Four posts inside the front tower of a driverless tow tractor carry a hoop with its lidars.

- The post stands on a steel floor plate. A steel head plate lies on it, with its underside 718 mm above the floor plate's top.
- Each side has two posts under one head plate, with axes 230 mm apart fore and aft. The two sides are 674 mm apart.
- Two flat steel bars end against the inner sides of the front pair, centred 270 and 690 mm above the floor plate. They carry the electronics, and weigh 15 kg with it, centred about 500 mm above the floor plate.
- The tower's rear wall lies 27 mm behind the rear posts' axes.
- The hoop weighs 33 kg, with its centre of mass 470 mm above the posts. Driving shocks reach 3 g in any direction.
- The air is damp.
- 800 a year.

Sideways the posts get little help, so I take them as four free-standing cantilevers. The hoop's 971 N at 3 g gives each 243 N at 1.19 m, or 290 N m. The bars and the electronics add 441 N, which falls on the front pair: 221 N at 0.5 m, or 110 N m each. The post's own 3 kg and its half of the 2.3 kg head plate add 57 N m. With these 457 N m, a 40 mm square tube with 4 mm walls sees about 82 MPa, a third of what S235 yields at. It is equally stiff both ways, and its flat sides give the bars a square face to be welded to. At 20 mm from its axis it also clears the rear wall by 7 mm.

The post is a plain length, sawn square to 718 mm and welded at both ends. Floor and head plate then close the tube, so a 5 mm hole in one wall, 40 mm above the foot, lets the hot air out while the last seam is made. Left open, it would let damp air in to the bare steel, and water could stand below it, so a closed-end 4.8 mm steel blind rivet, with a grip for the 4 mm wall, shuts it once the post has cooled. It is set before the frame is painted, and the paint then seals round its head. The rivet is a bought piece of its own, so the model shows only the hole that takes it.

The model, in CadQuery:

```python
"""Tower post, upright along Z. The origin lies on its axis at half its length, 359 mm above the floor plate's top."""

import cadquery as cq

HOOP_FOOT_Z = 1150
PLATE_T = 10
FLOOR_T = 10
FLOOR_Z = 412
FLOOR_TOP = FLOOR_Z + FLOOR_T
POST = 40
POST_WALL = 4


def box_tube(width, height, wall, length):
    outer = cq.Workplane("XY").box(width, height, length).edges("|Z").fillet(2 * wall)
    inner = cq.Workplane("XY").box(width - 2 * wall, height - 2 * wall, length).edges("|Z").fillet(wall)
    return outer.cut(inner)


TOWER_POST = (POST, POST, POST_WALL, HOOP_FOOT_Z - PLATE_T - FLOOR_TOP)
VENT_Z = 40 - TOWER_POST[3] / 2

# vent for the last seam; a closed-end 4.8 mm blind rivet shuts it before painting
vent = cq.Workplane("YZ").center(0, VENT_Z).circle(5 / 2).extrude(POST)

post = box_tube(*TOWER_POST).cut(vent)

result = post
```
